Needed: the piston of a double-acting air cylinder that drives a welding clamp, 2,000 a year.

- The tube's bore is 63 mm. The end blocks' inner faces are 100 mm apart.
- Stroke is 70 mm, starting in contact with the rear block. At the other end the piston must stop clear of the front block.
- Each block has a 27 mm cushion bore in its middle and a 3 mm bleed hole at 22 mm radius. The bleed must stay open to the end of the stroke.
- The rod has an M12 × 1.25 thread, which ends 4 mm behind the piston's front face; from there forward the rod is plain, 12 mm in diameter. A 22 mm sleeve bears on the piston's front face and a 22 mm lock nut on its rear face.
- Air must not leak along the rod's thread; a 12 × 2 O-ring is available.
- Seals: two lip seals, 63 × 53 × 4.25 mm, and a guide band, 63 × 60 × 6.1 mm.
- Pressure is up to 6 bar, or 1.87 kN.

Faces 100 mm apart less a 70 mm stroke leave 30 mm. A length of 28 mm keeps 2 mm free at the front.

The body is 62.5 mm, so the guide band touches the tube and the metal does not. The band sits in the middle and a lip seal groove lies 4 mm in from each end, one seal for each direction of pressure.

Each face has a 38 mm boss, 1 mm high. The boss lands on the rear block, and the rest of the face stays off the bleed hole.

The M12 × 1.25 thread runs 21 mm from the rear: 1.87 kN over π × 12 × 21 mm is 2.4 MPa, easy for aluminium. The front 7 mm is relieved and holds the O-ring in a 15.2 mm recess, which the sleeve closes. Two 4 mm holes, 30 mm apart in the rear face, take a pin spanner outside the lock nut.

6061-T6 keeps the moving mass low, and everything but the spanner holes is turned in one chucking.

CAD program (build123d, mm):

```python
"""Piston."""

from build123d import *

M12_FINE = (12, 1.25, 10.8)
LEAD_IN = 0.5
BREAK = 0.3
STROKE = 70
TUBE_LEN = 116
BORE = 63
SPIGOT_LEN = 8
PISTON_GAP = 2  # to the front block, clamp closed
PISTON_LEN = TUBE_LEN - 2 * SPIGOT_LEN - STROKE - PISTON_GAP
PISTON_D, PISTON_BOSS_D, PISTON_BOSS = BORE - 0.5, 38, 1
CUP_ROOT_D, CUP_GROOVE_W, CUP_FROM = 53, 4.5, 4  # piston seals
BAND_ROOT_D, BAND_W = 60, 6.3
PISTON_GROOVES = [(CUP_ROOT_D, CUP_FROM, CUP_GROOVE_W), (BAND_ROOT_D, (PISTON_LEN - BAND_W) / 2, BAND_W),
                  (CUP_ROOT_D, PISTON_LEN - CUP_FROM - CUP_GROOVE_W, CUP_GROOVE_W)]  # root, start, width
PISTON_RING_D, PISTON_RING_W, PISTON_RELIEF = 15.2, 2.7, 7
SPANNER_PITCH, SPANNER_D, SPANNER_DEPTH = 30, 4, 5


def half_section(points):
    """The sketch of a turned piece, from (diameter, z) corners."""
    with BuildSketch(Plane.XZ) as section:
        with BuildLine():
            Polyline([(d / 2, z) for d, z in points], close=True)
        make_face()
    return section.sketch


def lead_in_hole(d, depth, lead=LEAD_IN):
    CounterSinkHole(d / 2, d / 2 + lead, depth, counter_sink_angle=90)


def bore(d, depth):
    Cylinder(d / 2, depth, align=(Align.CENTER, Align.CENTER, Align.MAX), mode=Mode.SUBTRACT)


def facing(point, normal):
    """The place of a hole's mouth on a face that looks along normal."""
    return Plane(origin=point, z_dir=normal).location


near, far = PISTON_BOSS, PISTON_LEN - PISTON_BOSS
grooves = [p for root, z, w in PISTON_GROOVES for p in ((PISTON_D, z), (root, z), (root, z + w), (PISTON_D, z + w))]
with BuildPart() as piston:
    revolve(half_section([(0, 0), (PISTON_BOSS_D, 0), (PISTON_BOSS_D + 2, near), (PISTON_D - 1, near), (PISTON_D, near + LEAD_IN), *grooves,
                          (PISTON_D, far - LEAD_IN), (PISTON_D - 1, far), (PISTON_BOSS_D + 2, far), (PISTON_BOSS_D, PISTON_LEN), (0, PISTON_LEN)]), Axis.Z)
    with Locations((0, 0, PISTON_LEN)):
        lead_in_hole(PISTON_RING_D, PISTON_RING_W, BREAK)
        bore(M12_FINE[0] + 0.5, PISTON_RELIEF)
        bore(M12_FINE[0], PISTON_LEN)
    with Locations([facing((x * SPANNER_PITCH / 2, 0, 0), (0, 0, -1)) for x in (-1, 1)]):
        bore(SPANNER_D, SPANNER_DEPTH)

result = piston.part
```
